- Carries a gas sensor at its lower end and a connection head at its upper end, and slides through a fitting on the pipe.
- Datum: the shoulder of the sensor body, z = 0, where the tube starts. Gas flows toward +x.
- Sensor body and neck: each has a 14.8 mm spigot, 4 mm long, and a 19.05 mm shoulder. The neck's shoulder is at z = 390 mm.
- Fitting: 19.4 mm bore; a plastic ferrule grips and seals on 19.05 mm anywhere along the tube.
- The sensing end lies at z = -75 mm. Its distance must be readable from 100 to 400 mm, to 5 mm, and the flow direction must show near the head.
- A harness of ten thin wires passes inside.
- Loads: 30 bar outside at proof, 855 N along the axis, 50.5 N·m of bending at the grip.
- Dry gas, -40 to 130 °C; 1,500 a year.

Ground 316L tube, 19.05 x 2 mm, is bought to size, so its outside needs no turning. It is sawn and faced to 390 mm, engraved and polished. Its 15.05 mm bore takes the spigots, which back full-wall butt welds.

Bending governs. The section modulus is 414 mm³, so 50.5 N·m gives 122 MPa, under the yield of about 170 MPa.

Thirty-four long ticks start at z = 25 mm, which is 100 mm from the sensing end, and follow every 10 mm to 430 mm. Short ticks lie between. They start on the upstream side and span 36° and 20°, so they are told apart at a glance. But ticks alone tell no distance, so the seven figures 100, 150 and so on to 400 are engraved beside their long ticks, 3 mm high and 0.9 mm clear of the ticks' starting ends. Each stands up from its tick's level: centred on it, the 400 would be half hidden when its tick is read at the fitting's edge, with no other figure in sight. No stroke of a figure runs more than 3 mm along the tube, so the ferrule, 9.8 mm long, still seals past them. An arrow at z = 383.5 mm points along +x.

All strokes are 0.08 mm deep with a 0.5 mm root radius, for a stress factor of about 1.8. At the worst push their roots reach about 220 MPa and yield locally. The ticks run round the tube, so none leads gas along it past the ferrule.

The part in CadQuery (millimetres):

```python
"""Insertion tube."""

import math

import cadquery as cq

TIP_Z = 41
TIP_L = 50
PIN_L = 27
PIN_SEAT = 2
TUBE_D = 19.05
TUBE_WALL = 2
SCALE_FROM, SCALE_STEP, SCALE_MARKS = 100, 10, 34
LONG_TICK, SHORT_TICK = 36, 20  # degrees round the tube, from its upstream side
FIGURE_TO, FIGURE_STEP = 400, 50
DIGIT_STARTS = (-46, -31, -16)  # of a figure's three digits, in the same degrees
ARROW_Z, ARROW_ARC, BARB_ARC, BARB_START, BARB_H = 383.5, 60, 20, 0.6, 2
MARK_DEPTH, MARK_R = 0.08, 0.5
HOUSING_Z = 493
NECK_STUB = 12
TUBE_Z = TIP_Z + TIP_L
TUBE_L = HOUSING_Z - NECK_STUB - TUBE_Z
MARK_PATH_R = TUBE_D / 2 - MARK_DEPTH + MARK_R
FIRST_TICK = SCALE_FROM - (TIP_L + PIN_L - PIN_SEAT)
TICKS = [(LONG_TICK, FIRST_TICK, SCALE_MARKS), (SHORT_TICK, FIRST_TICK + SCALE_STEP / 2, SCALE_MARKS - 1)]


def on_tube(angle, z):
    """A point over the tube, at an angle from its upstream side."""
    a = math.radians(angle)
    return cq.Vector(-MARK_PATH_R * math.cos(a), -MARK_PATH_R * math.sin(a), z)


def stroke(start, end, z0=0, z1=0):
    """An engraved line between two angles round the tube, and two heights."""
    if start == end:  # straight along the tube
        path = cq.Edge.makeLine(on_tube(start, z0), on_tube(end, z1))
    else:
        path = cq.Edge.makeThreePointArc(
            on_tube(start, z0), on_tube((start + end) / 2, (z0 + z1) / 2), on_tube(end, z1)
        )
    along = path.tangentAt(0)
    plane = cq.Plane(on_tube(start, z0), on_tube(start, 0).cross(along), along)
    return cq.Workplane(plane).circle(MARK_R).sweep(path)


ARROW_TAIL, ARROW_TIP = 90 - ARROW_ARC / 2, 90 + ARROW_ARC / 2
ARROW = [(ARROW_TIP, ARROW_TAIL, 0, 0),
         *[(ARROW_TIP - BARB_ARC * BARB_START / BARB_H, ARROW_TIP - BARB_ARC, side * BARB_START, side * BARB_H) for side in (1, -1)]]

# Strokes of each digit, from its start and its tick's height; they stop just short of each other.
# Their ends are drawn flat, but the round-nosed cutter rounds them
DIGITS = {
    "0": [(0, 0, -0.25, 2.75), (9, 9, -0.25, 2.75), (2.3, 6.7, 0, 0), (2.3, 6.7, 2.5, 2.5)],
    "1": [(4.5, 4.5, -0.25, 2.75)],
    "2": [(-1.5, 6.7, 2.5, 2.5), (9, 9, 1, 2.75), (2.3, 6.7, 1.25, 1.25), (0, 0, -0.25, 1.5), (2.3, 10.5, 0, 0)],
    "3": [(9, 9, -0.25, 2.75), (-1.5, 6.7, 0, 0), (-1.5, 6.7, 1.25, 1.25), (-1.5, 6.7, 2.5, 2.5)],
    "4": [(0, 0, 1, 2.75), (2.3, 6.7, 1.25, 1.25), (9, 9, -0.25, 2.75)],
    "5": [(2.3, 10.5, 2.5, 2.5), (0, 0, 1, 2.75), (2.3, 6.7, 1.25, 1.25), (9, 9, -0.25, 1.5), (-1.5, 6.7, 0, 0)],
}

tube = cq.Workplane("XY").circle(TUBE_D / 2).circle(TUBE_D / 2 - TUBE_WALL).extrude(TUBE_L)

# A long tick each 10 mm, a short one between
for arc, first, count in TICKS:
    tick = stroke(0, arc).val()
    ticks = (
        cq.Workplane("XY")
        .pushPoints([(0, 0, first + k * SCALE_STEP) for k in range(count)])
        .eachpoint(lambda loc: tick.moved(loc))
    )
    tube = tube.cut(ticks)

# A figure each 50 mm, beside its long tick
for distance in range(SCALE_FROM, FIGURE_TO + 1, FIGURE_STEP):
    z = FIRST_TICK + distance - SCALE_FROM
    figure = [
        stroke(left + start, left + end, z + z0, z + z1).val()
        for left, digit in zip(DIGIT_STARTS, str(distance))
        for start, end, z0, z1 in DIGITS[digit]
    ]
    tube = tube.cut(cq.Workplane("XY").newObject(figure))

# The arrow by which the probe is aimed along the flow
for line in ARROW:
    tube = tube.cut(stroke(*line).translate((0, 0, ARROW_Z)))

result = tube
```
